This beam is raised and lowered over a block of foam and holds one end of ten stretched hot wires. We make 24 a year. Measure from its middle and its centreline.

- At each end it butts against a 10 mm carriage plate. The plates' inner faces are 1803 mm apart, and each brings four M8 x 25 screws on a 30 mm square.
- Underneath, six insulators stand 15 mm off centre on the side away from the foam, at ±22, ±347 and ±672 mm. Each is held by an M6 screw with a 4 mm socket, tightened from above.
- A small trolley runs along it on ribbed wheels (rib 7.9 mm), on both sides, 60 mm apart and 15 mm above the centreline.

The ten wires pull sideways, toward the foam, with 250 N in all, 59 mm below the centreline. They sit 110, 210, 310, 410 and 510 mm either side of the middle. The trolley holds the end of one more wire, which pulls the same way with 23 N, anywhere up to 620 mm from the middle. The beam may bow up to 1 mm. Beam and trolley are lifted by belts, so keep it light.

The trolley wants grooves along both sides and the insulators want one underneath, so a slotted 60 x 60 aluminium profile suits. Its heavy section weighs about 3.2 kg/m.

On a span L of 1803 mm, a wire at a distance a from the nearer end bows the middle by a(3L² - 4a²) / L³ of what it would at mid-span. So the ten wires count as 205 N there, and the trolley's wire, at its worst in the middle, adds 23 N. The bow is 228 x 1803³ / (48 x 70,000 x 470,000) = 0.85 mm. By the same sum the light section, with 386,000 mm⁴, would bow 1.03 mm, which is just over the limit, so the heavy one is worth its extra kilogram.

The profile is sawn to 1803 mm and all four cores are tapped M8 at both ends, 18 mm deep. The end screws enter 15 mm.

Six upright holes of 6.5 mm, from slot floor to slot floor, lie over the insulators. A long key passes through them to the M6 screws in the lower slot.

CAD program (CadQuery, mm):

```python
"""Slicing beam.

It is built along z from one end, so its middle lies at z = 901.5; x points away from the foam, and y is upright.
"""

import cadquery as cq

BOTH = (-1, 1)
CELL = 30
HALF = CELL / 2
EDGE_R = 2
SLOT_W, SLOT_LIP, SLOT_ROOM, SLOT_DEPTH = 8.2, 2.2, 16.5, 9
SLOT_FLOOR, SLOT_WALL = 9, 3
CORE_D, CORE_THREAD, CORE_DEPTH = 6.8, 8, 18
VOID_ARM, HEAVY_WALL = 9.5, 6
KEY_HOLE = 6.5
CARRIAGE_T = 10
SIDE_Y = 920
PLATE_GAP = 8.5  # between a post or column and its carriage plate
CARRIAGE_V = -CELL - PLATE_GAP
EDGE_BREAK = 0.25
POST_Y = SIDE_Y + CELL
BEAM_Y = POST_Y + CARRIAGE_V - CARRIAGE_T
ROD_CLAMP_Y = (22, 347, 672)

length = 2 * BEAM_Y
# The centres of the section's cells.
cores = [(x * HALF, y * HALF) for x in BOTH for y in BOTH]


def four_quarters(points):
    """A closed outline from its first quarter."""
    top = points + [(-x, y) for x, y in points[::-1]]
    return top + [(x, -y) for x, y in top[::-1]]


# The section 60 x 60.
member = cq.Workplane("XY").rect(2 * CELL, 2 * CELL).extrude(length).edges("|Z").fillet(EDGE_R)

lip, floor, arm = HALF - SLOT_LIP, HALF - SLOT_DEPTH, VOID_ARM / 2
flank = [(floor, -SLOT_FLOOR / 2), (lip - SLOT_WALL, -SLOT_ROOM / 2), (lip, -SLOT_ROOM / 2), (lip, -SLOT_W / 2), (HALF, -SLOT_W / 2)]
slot = cq.Workplane("XY").polyline(flank + [(x, -y) for x, y in flank[::-1]]).close().extrude(length)
for turn in (0, 90, 180, 270):
    for s in BOTH:
        member = member.cut(slot.translate((HALF, s * HALF, 0)).rotate((0, 0, 0), (0, 0, 1), turn))

member = member.cut(cq.Workplane("XY").pushPoints(cores).circle(CORE_D / 2).extrude(length))

void = [(SLOT_DEPTH, HALF + SLOT_FLOOR / 2), (arm, HALF + SLOT_FLOOR / 2 + SLOT_DEPTH - arm), (arm, CELL - HEAVY_WALL)]
void = [(y, x) for x, y in void[::-1]] + [(SLOT_DEPTH + 3, SLOT_DEPTH), (SLOT_DEPTH, SLOT_DEPTH + 3)] + void
member = member.cut(cq.Workplane("XY").polyline(four_quarters(void)).close().extrude(length))

# The edges of the lowest and the highest face.
member = member.faces("<Z or >Z").edges().chamfer(EDGE_BREAK)

for end in (0, length):
    member = member.cut(
        cq.Workplane("XY", origin=(0, 0, end)).pushPoints(cores).circle(CORE_THREAD / 2).extrude(CORE_DEPTH, both=True)
    )

# Holes from slot floor to slot floor, through which a hex key reaches the screws of the insulators in the far slot.
member = member.cut(
    cq.Workplane("XZ")
    .pushPoints([(HALF, BEAM_Y + s * y) for s in BOTH for y in ROD_CLAMP_Y])
    .circle(KEY_HOLE / 2)
    .extrude(CELL, both=True)
)

result = member
```
